Two bearings sit side by side on a reducer's input shaft, and the first must not creep toward the second. This part fills the space between them and turns with the shaft at up to 5,600 rpm.

- Shaft: 40.01 mm diameter.
- Space along the shaft: 1 mm.
- Behind: the inner ring of a flexible bearing, sprung oval. Its bore measures 45.66 by 44.38 mm, with a 0.3 mm chamfer, and its outside is about 47.8 mm before bending, with the same chamfer.
- In front: a ball bearing. Its inner ring is 44.2 mm outside and turns with the shaft. Its outer ring starts at 47.8 mm and must not be touched.
- Load: 130 N of thrust from the flexible bearing to the ball bearing's inner ring.
- Greased; 3,000 a year.

A flat ring does the whole job, so it is laser-cut from hard rolled spring steel strip, 1 mm thick. The strip's own thickness sets the spacing and no face needs machining. Tumbling takes off the burr, which would otherwise hold the bearings apart.

The 40.3 mm bore slides over the shaft with about 0.15 mm a side.

The outside is a compromise. It must reach past the oval bearing's chamfer, yet stay inside the ball bearing's outer ring. At 46.8 mm it clears that ring by 0.5 mm a side. It overlaps the flexible bearing's flat face by about 0.8 mm at the short axis but by less than 0.3 mm at the long axis. With 130 N to carry, the wide zones at the short axis are enough.

The model, in build123d:

```python
"""Stop ring."""

from build123d import *

STOP_RING_D, STOP_RING_OD, STOP_RING_T = 40.3, 46.8, 1  # between the wave bearing and the front bearing
bore = STOP_RING_D
outside = STOP_RING_OD
thickness = STOP_RING_T

with BuildPart() as ring:
    with BuildSketch():
        Circle(outside / 2)
        Circle(bore / 2, mode=Mode.SUBTRACT)
    extrude(amount=thickness)

result = ring.part
```
